Please design the last knuckle of a robot wrist. Datum: where the swing axis Y meets the tool axis X.

- Y = 66: gearbox with 188 mm spigot, 26 deep, 240 flange, 20 M8 on a 218 circle. Peak 2,700 N m.
- X = 150: gearbox with 156 spigot, 20 deep, 198 flange, 16 M6 on a 182 circle. Peak 1,600 N m.
- Right side: bearing 75 x 95 x 10 from Y = -40 outward, then a 7 mm seal. The fork's face is at Y = -62.
- Shaft along X: bearing 20 x 42 x 12 from X = 60. Its 73 mm bevel gear (X = 24 to 48) goes in last.
- Fork root: 140 mm behind Y. Its two buffers, 50 mm across and 14 high, seated at X = -192, Z = ±56 and facing 43° outward, stop the swing past ±125°.
- Zeroing: 10 mm pin at X = -127, its foot at Y = 30; M10x1 gauge at X = 210, seated at Y = -122.

It holds oil and gets hosed down. 1,500 a year.

Two large gearbox seats at right angles, with an oil room between them, call for a cored casting. I choose A356 aluminium, sand-cast on one core, since this weight hangs at the arm's far end.

A barrel round Y, 119 mm in radius at the large seat, meets a neck round X that flares from 54 to 100 mm to back the second flange. Inside, a web from X = 54 to 78 holds the shaft's bearing. The bevel gear goes in through the 188 mm bore.

The M8 threads are 16 deep, twice their diameter, for the soft metal. The swing peak asks 2,700 / 0.109 = 24.8 kN; 20 screws at 25 kN and a friction of 0.12 hold 60.

Bearing bores are a few hundredths under size and have grooves for snap rings. The gearbox bores open with 20° cones, so that O-rings enter unhurt. Solid pads reach 101 mm above and below the axis for the buffers, and a finger beside the tool flange carries the gauge.

From the brief's seats at Z = ±56, the buffers would hardly meet the pads. At first touch, at 128° of swing, a buffer's middle stands at X = 163 in the head, and the pad ends at X = 144: only 6 mm of the buffer's edge land on it, and the second gearbox's flange takes the rest. A longer pad would be a thin shelf over that flange. So I ask the fork's designer to move the buffer seats, with the bosses behind them, inward along their slope to Z = ±30, X = -168. The pads are drawn for that place: the buffers land round X = 125, and first touch at 126°, still past the 125° of travel. The move must be settled before the head is made.

The part in FreeCAD (millimetres):

```python
"""Swing head."""

import math
import FreeCAD as App
import Part
from FreeCAD import Vector


def frame(origin, x_dir, z_dir):
    return App.Placement(origin, App.Rotation(x_dir, z_dir.cross(x_dir), z_dir, "ZXY"))


def along_x(x, y=0, z=0, way=1):
    return frame(Vector(x, y, z), Vector(0, 1, 0), Vector(way, 0, 0))


def along_y(y, x=0, z=0, way=1):
    return frame(Vector(x, y, z), Vector(1, 0, 0), Vector(0, way, 0))


def shifted(plane, x=0, y=0, z=0):
    return plane * App.Placement(Vector(x, y, z), App.Rotation())


def turned(plane, angle):
    return plane * App.Placement(Vector(), App.Rotation(Vector(0, 0, 1), angle))


def normal(plane):
    return plane.Rotation.multVec(Vector(0, 0, 1))


def polar(r, angle):
    return r * math.cos(math.radians(angle)), r * math.sin(math.radians(angle))


def ring(r, count, start=0):
    return [polar(r, start + k * 360 / count) for k in range(count)]


def oblong(x0, x1, y0, y1, r=0):
    return [(x, y, r) if r else (x, y) for x, y in ((x0, y0), (x1, y0), (x1, y1), (x0, y1))]


def radial(plane, r, angle, height=0, lean=0):
    """A plane that looks outward from a drum about the given plane's axis."""
    return turned(plane, angle) * App.Placement(Vector(r, 0, height), App.Rotation(Vector(0, 1, 0), 90 - lean))


COARSE = {3: 0.5, 4: 0.7, 5: 0.8, 6: 1, 8: 1.25, 10: 1.5, 12: 1.75, 16: 2, 24: 3}
SNAP_RING = {35: (36.2, 1.5, 2.3), 42: (43.2, 1.5, 2.3), 55: (56.2, 1.5, 2.3), 72: (73.2, 1.5, 2.3), 85: (86.8, 2.5, 3.4), 95: (96.8, 2.5, 3.4)}  # SB, for bores: groove, thickness, width
CENTRE = [(0, 0)]
LEAD_IN = 0.5
DRAFT = 1.2
SEAL_LEAD, SEAL_LEAD_ANGLE = 3, 20  # ISO 3601-2: the mouth of a bore that an O-ring enters


def alloy_bore(d):
    """A bearing's seat in light alloy: the middle of P7."""
    return d - (0.03 if d <= 50 else 0.04)


# Rows of holes: plane, spots, d, depth, pitch
def tapped(plane, spots, d, depth, pitch=None):
    return plane, spots, d, depth, pitch or COARSE[d]


def reamed(plane, spots, d, depth):
    return plane, spots, d, depth, 0


def plugged(plane, wall):
    """The port for a taper plug DIN 906 M16x1.5, and the way on through a wall."""
    return [tapped(plane, CENTRE, 16, 15, 1.5), (plane, CENTRE, 12, wall, 0)]


GAUGE_NOSE = 14
GAUGE_REACH = 22
GAUGE_STOCK = 2.5
GAUGE_LAND = 10
MARK_D = 10
LONG_MARK = 78


def gauge_hole(seat):
    return tapped(seat, CENTRE, 10, GAUGE_NOSE + 3, 1)


def facing(seat):
    """The top of the mark that a cartridge looks at. The notch runs along X."""
    return shifted(seat, z=-GAUGE_REACH)


def mark_hole(mark, length, sunk):
    return reamed(shifted(mark, z=sunk - length), CENTRE, MARK_D, sunk)


WRIST_GEAR = {"spigot": 94, "face": 58, "tail": 26}
SWING_GEAR = {"flange": 120, "bolts": ring(109, 20, 9)}
HAND_GEAR = {"spigot": 78, "tail": 20, "bolts": ring(91, 16)}
FORK_LEFT = 124
A5_SEAT, A6_SEAT, HEAD_SIDE, HEAD_WEB = FORK_LEFT - WRIST_GEAR["face"], 150, -60, 60
A5_GAUGE = along_y(130, -127)
A5_MARK = facing(A5_GAUGE)
A6_GAUGE = along_y(-100 - GAUGE_REACH, 210, 0, -1)  # in a finger beside the flange, whose rim has the notch
CARTRIDGE_D = 75
CARTRIDGE_NOSE = 40
HEAD_PLUG = radial(along_y(0), 113.5, 90, 0, -12.5)
# Seats: plane, bearing, mouth
TRUNNION_BEARING = along_y(-CARTRIDGE_NOSE, way=-1), (CARTRIDGE_D, 95, 10), -HEAD_SIDE - CARTRIDGE_NOSE
PINION_MOUTH = 18
PINION_BEARING = along_x(HEAD_WEB), (20, 42, 12), PINION_MOUTH
A5_FLANGE_ROOM = 2 * SWING_GEAR["flange"] + 2
HEAD_BARREL = [(0, HEAD_SIDE), (86, HEAD_SIDE), (108, -25, 70), (119, 25, 90), (119, A5_SEAT), (0, A5_SEAT)]
HEAD_NECK = [(0, 30), (54, 30), (72, 88, 30), (100, 116, 20), (100, A6_SEAT), (0, A6_SEAT)]
HEAD_HOLES = [
    # left
    tapped(along_y(A5_SEAT), SWING_GEAR["bolts"], 8, 16),
    # front
    tapped(turned(along_x(A6_SEAT), 11.25), HAND_GEAR["bolts"], 6, 14),
    # fittings
    *plugged(HEAD_PLUG, 27),
    mark_hole(A5_MARK, LONG_MARK, 36),
    gauge_hole(A6_GAUGE),
    tapped(along_x(-131.5, -10, 0, -1), CENTRE, 8, 10),
]


def outline(points, plane):
    """A closed wire through corners (x, y) or (x, y, radius)."""
    corners = [plane.multVec(Vector(p[0], p[1], 0)) for p in points]
    path = []
    for i, corner in enumerate(corners):
        if len(points[i]) == 3:
            r = points[i][2]
            back = (corners[i - 1] - corner).normalize()
            on = (corners[(i + 1) % len(corners)] - corner).normalize()
            half = back.getAngle(on) / 2
            reach = r / math.tan(half)
            inward = (back + on).normalize()
            path.append((corner + back * reach, corner + inward * (r / math.sin(half) - r), corner + on * reach))
        else:
            path.append((corner,))
    edges = []
    for here, following in zip(path, path[1:] + path[:1]):
        if len(here) == 3:
            edges.append(Part.Arc(*here).toShape())
        edges.append(Part.LineSegment(here[-1], following[0]).toShape())
    return Part.Wire(edges)


def prism(points, plane, start, end):
    return Part.Face(outline(points, shifted(plane, z=start))).extrude(normal(plane) * (end - start))


def spin(points, plane):
    """Revolves corners (radius, height) about the plane's axis."""
    upright = plane * App.Placement(Vector(), App.Rotation(Vector(1, 0, 0), 90))
    return Part.Face(outline(points, upright)).revolve(plane.Base, normal(plane), 360)


def disc(plane, d, start, end):
    return Part.makeCylinder(d / 2, end - start, shifted(plane, z=start).Base, normal(plane))


def pad(x0, x1, y0, y1, r, height):
    """A cast block with draft to both sides of XY; its sizes hold at the top."""
    grow = height * math.tan(math.radians(DRAFT))
    plane = App.Placement()
    top, bottom = [outline(oblong(x0, x1, y0, y1, r), shifted(plane, z=h)) for h in (height, -height)]
    middle = outline(oblong(x0 - grow, x1 + grow, y0 - grow, y1 + grow, r + grow), plane)
    return Part.makeLoft([top, middle, bottom], True, True)


def drill(holes):
    """The bits for rows of holes; a tap drill goes three pitches deeper than its thread."""
    bits = []
    for plane, spots, d, depth, pitch in holes:
        core, bottom = (d - pitch) / 2, -depth - 3 * pitch
        thread = [(d / 2, -depth), (core, -depth)] if pitch else []
        side = [(0, 1), (d / 2, 1), *thread, (core, bottom), (0, bottom - 0.6 * core)]
        bits += [spin(side, shifted(plane, x, y)) for x, y in spots]
    return bits


def spigot_bore(plane, d, depth, lead=LEAD_IN, angle=45):
    """A seat with a lead-in at its mouth and a shoulder at its foot."""
    return spin([(0, -depth), (d / 2, -depth), (d / 2, -lead), (d / 2 + lead * math.tan(math.radians(angle)), 0), (0, 0)], plane)


def sealed_bore(plane, d, depth):
    return spigot_bore(plane, d, depth, SEAL_LEAD, SEAL_LEAD_ANGLE)


def snap_groove(plane, bore):
    return disc(plane, SNAP_RING[bore][0], 0, SNAP_RING[bore][1] + 0.1)


def bearing_seat(seat):
    plane, (_, outside, width), mouth = seat
    return [
        spigot_bore(shifted(plane, z=mouth), alloy_bore(outside), mouth),
        snap_groove(shifted(plane, z=width), outside),
        disc(plane, outside - 6, -7, 0),
    ]


def head_skin():
    skin = spin(HEAD_BARREL, along_y(0))
    for block in (
        spin(HEAD_NECK, along_x(0)),
        pad(-131, -85, -42, 22, 5, 24),
        pad(-137, -100, 18, A5_SEAT + 2, 2, 11),  # lug for the A5 mark
        pad(126, A6_SEAT - 1, 90, 112, 2, 14),
        pad(128, 146, 105, 130, 4, 9),
        pad(126, A6_SEAT - 1, A6_GAUGE.Base.y + 2, -90, 2, 12),
        pad(128, A6_GAUGE.Base.x + 12, A6_GAUGE.Base.y - GAUGE_STOCK, A6_GAUGE.Base.y + 13, 2, 13),
        pad(82, 144, -26, 26, 20, 101),  # pads that meet the A5 buffers
    ):
        skin = skin.fuse(block)
    return skin.removeSplitter()


def head_room():
    room = spin([(0, -110), (41, -110), (41, -36), (54, -36, 3), (58, -44, 3), (74, -44, 8), (92, -12, 30), (90, 36), (90, 120), (0, 120)], along_y(0))
    room = room.cut(prism(oblong(HEAD_WEB - 6, 100, -100, 100), along_y(0), -44, 35))  # web for the pinion shaft's bearing
    neck = spin([(0, 40), (15, 40), (15, HEAD_WEB + PINION_MOUTH), (30, HEAD_WEB + PINION_MOUTH), (30, 131), (74, 131), (74, A6_SEAT + 50), (0, A6_SEAT + 50)], along_x(0))
    return room.fuse(neck).removeSplitter()


head = head_skin().cut(head_room())
for tool in (
    disc(along_y(A5_SEAT), A5_FLANGE_ROOM, 0, 50),
    prism(oblong(-145, -110, -16, 16), along_y(A5_SEAT), 0, 6),
    disc(along_y(HEAD_SIDE), 182, -50, 0),
    sealed_bore(along_y(A5_SEAT), 2 * WRIST_GEAR["spigot"], WRIST_GEAR["tail"] + 2),
    sealed_bore(along_x(A6_SEAT), 2 * HAND_GEAR["spigot"], HAND_GEAR["tail"] + 2),
    *bearing_seat(TRUNNION_BEARING),
    *bearing_seat(PINION_BEARING),
    prism(oblong(-GAUGE_LAND, 20, -20, 20), A6_GAUGE, 0, 8),
):
    head = head.cut(tool)
head = head.cut(drill(HEAD_HOLES))

result = head.removeSplitter()
Part.show(result)
```
